- Purpose: turn a robot's forearm, and hold its bearings together.
- Datum: the end face of the forearm's journal, measured away from the forearm (mm).
- The journal is 90 across with a 55 bore. In that bore another bearing's outer ring begins 4 deep and must not be pressed on. Eight M8 threads lie on a 73 circle.
- Round the journal, level with its end, lies the shim of the main bearing's inner ring, 90 × 110. This wheel must hold it.
- Driving pinion: module 1.5, 15 teeth, shift +0.3, at a centre distance of 105.75, toothed from 4 to 30. Reduction 8.4.
- A spacer of 41 diameter turns through the middle.
- Room: 196 across, and 34 along the axis.
- 200 N·m rated, 350 N·m peak, both ways, in oil.
- 1,500 a year.

A reduction of 8.4 from 15 teeth makes 126 teeth, 191.1 mm over the tips, which fits the 196 mm room. The teeth carry 350/0.0945 = 3.7 kN at the peak over a 22 mm face, so the wheel is 16MnCr5, hobbed and case-hardened.

A ground spigot of 54.96 mm centres it in the journal. It is 3.7 mm long and so stops 0.3 mm short of the ring in the bore. A face 104 mm across seats on the journal and holds the shim.

Eight M8 screws at about 27 kN each hold some 790 N·m by friction, taken at 0.1, so no key is needed. Their heads lie in a dish 160 mm across, which leaves a 14 mm floor and keeps the whole wheel within 28 mm beyond the journal. Outside the seat the web is 8 mm thick, and the rim under the teeth is about 12 mm. The 46 mm bore clears the turning spacer by 2.5 mm.

The part in CadQuery (millimetres):

```python
"""Forearm wheel."""

import math
import cadquery as cq

# the gear
MODULE, TEETH, SHIFT = 1.5, 126, -0.3
BACKLASH = 0.05  # off this gear's teeth; a mesh has twice that, for centre errors, run-out and the quench
PRESSURE = math.radians(20)
TIP_D = MODULE * (TEETH + 2 + 2 * SHIFT)

WHEEL_SPIGOT_L = 3.7
LOW, HIGH = 6, 28  # the toothed rim
EDGE = 0.5  # lead-ins


def half_tooth(radius):
    """Half the angle that an involute tooth takes at a radius."""
    there = math.acos(min(1, MODULE * TEETH / 2 * math.cos(PRESSURE) / radius))
    return (
        (math.pi / 2 + 2 * SHIFT * math.tan(PRESSURE) - BACKLASH / MODULE) / TEETH
        + math.tan(PRESSURE) - PRESSURE - math.tan(there) + there
    )


def at(radius, side, tooth):
    """A point on the flank of a tooth; the first tooth stands on +x."""
    angle = 2 * math.pi * tooth / TEETH + side * half_tooth(radius)
    return radius * math.cos(angle), radius * math.sin(angle)


tip, root = TIP_D / 2 + 0.05, TIP_D / 2 - 2.25 * MODULE
middle = (root + tip) / 2
rim = root - 0.5

# (radius, z) round the half section, up to the toothed ring
section = [
    (23 + EDGE, -WHEEL_SPIGOT_L),
    (27.48 - EDGE, -WHEEL_SPIGOT_L),
    (27.48, -WHEEL_SPIGOT_L + EDGE),
    (27.48, 0),
    (52 - EDGE, 0),
    (52, EDGE),
    (52, LOW),
    (rim, LOW),
    (rim, HIGH),
    (80 + EDGE, HIGH),
    (80, HIGH - EDGE),
    (80, 14),
    (23 + EDGE, 14),
    (23, 14 - EDGE),
    (23, -WHEEL_SPIGOT_L + EDGE),
]
wheel = cq.Workplane("XZ").polyline(section).close().revolve(360, (0, 0, 0), (0, 1, 0))

outline = cq.Workplane("XY", origin=(0, 0, LOW)).moveTo(*at(root, -1, 0))
for k in range(TEETH):
    outline = (
        outline.threePointArc(at(middle, -1, k), at(tip, -1, k))
        .lineTo(*at(tip, 1, k))
        .threePointArc(at(middle, 1, k), at(root, 1, k))
        .lineTo(*at(root, -1, k + 1))
    )
teeth = outline.close().moveTo(0, 0).circle(rim).extrude(HIGH - LOW)

# clearance holes for the M8 bolts
bolt_holes = (
    cq.Workplane("XY", origin=(0, 0, -1))
    .polarArray(73 / 2, 22.5, 360, 8)
    .circle(9 / 2)
    .extrude(16)
)

result = wheel.cut(bolt_holes).union(teeth)
```
